- One of two blades of hair cutting scissors; it also holds the pivot screw's thread.
- Dimensions run from the pivot axis and the sliding plane.
- Handle pocket: 9.4 mm wide, with a round end R4.7 centred 11 mm behind the pivot; its seat is 2.2 mm from the sliding plane.
- Two aluminium studs, 2.48 mm across, 5 and 11 mm behind the pivot. The fore one is a diamond pin, 2 mm wide along the blade, which allows for holes up to 0.08 mm off in their spacing. Their ends are riveted over and must finish below the sliding plane.
- Pivot screw: M3 x 0.35, entering from the sliding side.
- Mating blade: on the sliding plane. Its back lies 4.5 mm off the centreline at the pivot and 0.7 mm at 66 mm; this blade's edge must stay behind it when shut.
- Tip 63 to 68 mm ahead of the pivot; at least 50 mm of edge.
- Up to 102 N on the edge, 36 mm ahead of the pivot.
- Wet hair and disinfectant; six months between regrinds.
- Quantity: 4,000 a year.

The edge must last and resist disinfectant, so the blade is high-carbon 420 stainless, hardened to about 55 HRC. It is laser cut, and its holes are finished while the steel is soft.

The tang is 9 mm wide and 2.2 mm thick to suit the pocket. Its two 2.5 mm holes have 3.8 mm countersinks on the sliding side, which take the riveted heads below the surface. The M3 hole has a 3.4 mm lead on the same side.

The tip is 66 mm out, with 60 mm of edge lying 0.3 to 0.5 mm inside the mate's back. The edge bulges slightly, and the blade is bowed about 0.65 mm toward its mate, so the edges press together at one point. The outer face slopes 10 degrees down to a 45 degree bevel, which keeps the back stiff and the edge thin. On the inner face a 75 mm radius hollow, up to 0.12 mm deep, leaves a narrow contact line at the edge and a flat ride behind the pivot.

The model, in CadQuery:

```python
"""Thumb blade."""

from math import atan2, degrees, radians, tan
import cadquery as cq

BLADE_LENGTH = 66
BLADE_WIDTH = 9
BLADE_THICK = 2.2
TANG_X = -11  # centre of the tang's round end
HEEL_STEP = 0.3  # shut, each edge lies 0.3 (heel) to 0.5 (tip) inside the back of the other blade
HEEL = (5.2, HEEL_STEP - BLADE_WIDTH / 2)  # the cutting edge runs from here through EDGE_MID to EDGE_TIP
EDGE_MID = (35, -3)
EDGE_TIP = (BLADE_LENGTH, -0.2)
BACK_TIP = (BLADE_LENGTH, 0.7)
TIP_RADIUS = 0.3
EDGE_ANGLE = 45
FACE_ANGLE = 10  # slope of the outer face from the edge to the back
FACE_LOW = 0.55  # height of the outer face over the ends of the edge
SHOULDER_SLANT = 10  # the outer face ends in a slanted shoulder at the heel
EDGE_START = 0.6  # the edge begins this far ahead of the shoulder
HOLLOW_RADIUS, HOLLOW_DEPTH = 75, 0.12  # hollow grind of the inner face
HOLLOW_START, HOLLOW_END = -2.5, 57  # the flat behind it is the ride
STUDS = [(-5, 0), (TANG_X, 0)]
STUD_HOLE, STUD_SINK = 2.5, 3.8
PIVOT_THREAD = 3
PIVOT_SINK = 3.4
EDGE_SLANT = degrees(atan2(EDGE_TIP[1] - HEEL[1], EDGE_TIP[0] - HEEL[0]))
HOLLOW_AXIS = (
    cq.Workplane("YZ", origin=(HOLLOW_START, 0, HOLLOW_DEPTH))
    .transformed(rotate=(degrees(atan2(HOLLOW_DEPTH, HOLLOW_END - HOLLOW_START)), 0, 0))
    .center(0, -HOLLOW_RADIUS)
    .plane
)
OUTER_FACE = (
    cq.Workplane("XY", origin=(HEEL[0], HEEL[1], FACE_LOW))
    .transformed(rotate=(0, 0, EDGE_SLANT))
    .transformed(rotate=(FACE_ANGLE, 0, 0))
    .plane
)
INNER_FACE = cq.Workplane("XY").transformed(rotate=(180, 0, 0))


def blade_outline():
    half = BLADE_WIDTH / 2
    return (
        cq.Workplane("XY")
        .moveTo(TANG_X, half)
        .lineTo(0, half)
        .tangentArcPoint(BACK_TIP, relative=False)
        .lineTo(*EDGE_TIP)
        .threePointArc(EDGE_MID, HEEL)
        .lineTo(HEEL[0] - HEEL_STEP, -half)
        .lineTo(TANG_X, -half)
        .threePointArc((TANG_X - half, 0), (TANG_X, half))
        .close()
    )


def blade():
    """What both blades share."""
    # Drawn straight, as its mate presses it back from its bow of about 0.65, and without the slight twist of such blades
    body = blade_outline().extrude(BLADE_THICK).edges("|Z and >X").fillet(TIP_RADIUS)

    # outer face, from the shoulder to the tip
    outer = (
        cq.Workplane(OUTER_FACE)
        .transformed(rotate=(0, 0, -SHOULDER_SLANT - EDGE_SLANT))
        .rect(2 * BLADE_LENGTH, 4 * BLADE_WIDTH, centered=(False, True))
        .extrude(BLADE_THICK)
    )

    # bevel of the cutting edge
    edge = cq.Edge.makeThreePointArc(cq.Vector(*HEEL), cq.Vector(*EDGE_MID), cq.Vector(*EDGE_TIP))
    radius = edge.radius()
    start = EDGE_START / edge.Length()
    origin = edge.positionAt(start)
    run = 1 / tan(radians(EDGE_ANGLE))
    bevel = (
        cq.Workplane(cq.Plane(origin, edge.arcCenter() - origin, edge.tangentAt(start)))
        .polyline([(-run, -1), (run, 1), (-run, 1)])
        .close()
        .revolve(degrees((edge.Length() - EDGE_START + 1) / radius), (radius, 0, 0), (radius, 1, 0))
    )

    # hollow of the inner face, which leaves a narrow ride line along the edge
    hollow = cq.Workplane(HOLLOW_AXIS).circle(HOLLOW_RADIUS).extrude(BLADE_LENGTH)

    return (
        body.cut(outer)
        .cut(bevel)
        .cut(hollow)
        .copyWorkplane(INNER_FACE)
        .pushPoints(STUDS)
        .cskHole(STUD_HOLE, STUD_SINK, 90)
    )


result = (
    blade()
    .copyWorkplane(INNER_FACE)
    .pushPoints([(0, 0)])
    .cskHole(PIVOT_THREAD, PIVOT_SINK, 90)
)
```
